Small pivot pin, two for each finger of a prosthetic hand, 1,200 a year.

It joins a link to a pair of aluminium ears. From the middle plane, each ear reaches from 1.6 to 3.2 mm. The ears have 2.0 mm holes, opened by 0.3 mm at 45 degrees on their outer faces. Between them the link swings on a greased bronze bush, bore 2.0 mm, 3 mm long.

Other walls pass only 0.25 mm outside the ears, so hardly anything may stand out. The link pushes or pulls with up to 320 N. The pin must not turn in the ears or work loose, and it is never taken out again. Adhesive is ruled out, because it could creep into the bush.

With 0.25 mm beside the ears there is no room for a screw or a clip. The pin gets a countersunk head, 2.6 mm across, that sinks into one ear and stands only 0.1 mm proud. Its other end is hollow, 1.2 mm wide and 0.8 mm deep, and is flared into the far ear's countersink. The hollow ends inside the ear, so the pin is solid where it bends most; only the last 0.5 mm before the flare is sheared as a tube.

Flaring stretches the rim from 1.96 to 2.6 mm, by a third. A tempered steel would split, so I take bright-drawn 304, which is ductile and still strong enough. The pin bears on the knurl's inner end, 2.0 mm from the middle plane, and on the flare, which begins at 2.9 mm; between them the shank is loose in the ears. So the knurl's side takes 320 x 2.9 / 4.9 = 189 N, and the shear there is 189 / 3.0 = 63 MPa. The flare's side takes the other 131 N, and the hollow leaves it 1.9 mm2: 131 / 1.9 = 69 MPa. For bending, with the load spread over the bush, that makes 320 x 2.0 x 2.9 / 4.9 x (1 - 3 / 9.8) = 263 N mm, and 263 / 0.74 = 355 MPa. Soft 304, with a proof strength of about 200 MPa, would bend, so the bar is ordered drawn to between 400 and 500 MPa.

Under the head a knurled seat, 0.9 mm long and 2.04 mm across, bites into the ear and stops the pin from turning. The rest of the shank is 1.96 mm and leaves the bush 0.04 mm of play. All of it is turned from bar, with the hollow end still straight: the model shows the pin as set, and its flare would not pass the 2.0 mm holes. To give the flare its metal, the straight end is 0.08 mm longer than the model, and its hollow 0.88 mm deep.

The model, in build123d:

```python
"""Link pin. A countersunk head on a knurled seat; the hollow end is flared into the far ear.

z = 0 is the outer face of the ear that takes the head, 3.2 mm from the middle plane; the shank runs down from it.
With blank = 0 the pin is drawn as set. For turning, blank = 0.08 draws the end straight and longer by that much.
"""

from build123d import *

DOWEL_D = 2
CLEVIS_HALF = 3.2
PIVOT_PLAY = 0.04
LEAD_IN = 0.3
KNURL = 0.04
LINK_PIN_RIM, LINK_PIN_KNURL, LINK_PIN_HOLLOW = 0.1, 1.2, (1.2, 0.8)  # hollow: diameter, depth
blank = 0

shank, seat, head, (hollow, depth), end = (DOWEL_D - PIVOT_PLAY) / 2, (DOWEL_D + KNURL) / 2, DOWEL_D / 2 + LEAD_IN, LINK_PIN_HOLLOW, -2 * CLEVIS_HALF
tail = [(hollow / 2, end - blank), (shank, end - blank)] if blank else [(hollow / 2, end + LEAD_IN), (hollow / 2 + LEAD_IN, end), (head, end), (shank, end + head - shank)]
with BuildPart() as pin:
    with BuildSketch(Plane.XZ):
        Polygon((0, LINK_PIN_RIM), (0, end + depth), (hollow / 2, end + depth), *tail, (shank, -LINK_PIN_KNURL - 0.2), (seat, -LINK_PIN_KNURL), (seat, seat - head), (head, 0), (head, LINK_PIN_RIM), align=None)
    revolve(axis=Axis.Z)

result = pin.part
```
